A benchtop pipetting robot is started from a 7 inch touchscreen set into a sloping control pod. We need the frame that closes the gap between the pod's white face and the glass.

Heights are from the surface of the white face, and everything is centred on the screen:
- The white face has an opening of 150.6 x 122.6 mm with 12.3 mm corners.
- The pod's ledge lies 3 mm down. Its own opening is 140.6 x 112.6 mm with 7.3 mm corners.
- The glass lies 6 mm down. A field of 135 x 105 mm must stay clear.

Users tap right up to the edge of that field, with about 1 N. The frame must not press on the glass. It is seen from the front, in an accent colour, and is wiped with 70% ethanol. The robot has one screen, and we build 150 robots a year; no hardened moulds.

The frame has to fill a stepped opening and lead the finger down to the glass. It is sintered from PA12 powder and painted. That needs no mould, and milling it from plate would cut away the 135 x 105 opening, 77% of the 150 x 122 outline.

The flange, 150 x 122, leaves 0.3 mm all round in the white face. It rests on the pod's ledge with a border of 4.7 mm, which is the bonding surface, and stands 0.5 proud of the face.

Below it a skirt of 140 x 112 drops through the ledge's opening, also with 0.3 clearance, and hides the ledge's edge. It ends 5.7 down, so 0.3 remains above the glass. Its walls are 2.5 mm at the sides and 3.5 at top and bottom.

The inside slopes from 147 x 119 at the front to 135 x 105 at ledge level. A straight wall would stand 6.5 high beside the outermost keys.

The model, in FreeCAD:

```python
"""Bezel."""

import FreeCAD as App
import Part
from FreeCAD import Vector

POD_T = 3
BEZEL = (150, 122)
SCREEN = (135, 105)


def rect(length, width, r, z):
    """A centred rectangle with corner radius r, as a wire at height z."""
    x, y = length / 2 - r, width / 2 - r
    corners = [(x, y, 0), (-x, y, 90), (-x, -y, 180), (x, -y, 270)]
    arcs = [Part.makeCircle(r, Vector(cx, cy, z), Vector(0, 0, 1), a, a + 90)
            for cx, cy, a in corners]
    edges = []
    for arc, following in zip(arcs, arcs[1:] + arcs[:1]):
        edges += [arc, Part.makeLine(arc.Vertexes[-1].Point, following.Vertexes[0].Point)]
    return Part.Wire(edges)


def pad(length, width, z0, z1, r):
    """A rectangle with corner radius r, extruded from z0 to z1."""
    return Part.Face(rect(length, width, r, z0)).extrude(Vector(0, 0, z1 - z0))


part = pad(*BEZEL, -POD_T, 0.5, 12)
part = part.fuse(pad(BEZEL[0] - 10, BEZEL[1] - 10, 0.3 - 2 * POD_T, -POD_T, 7)).removeSplitter()
part = part.cut(Part.makeLoft([
    rect(BEZEL[0] - 3, BEZEL[1] - 3, 10.5, 0.5),
    rect(*SCREEN, 5, -POD_T),
], True))
part = part.cut(pad(*SCREEN, -2 * POD_T, -POD_T, 5))

result = part
Part.show(result)
```
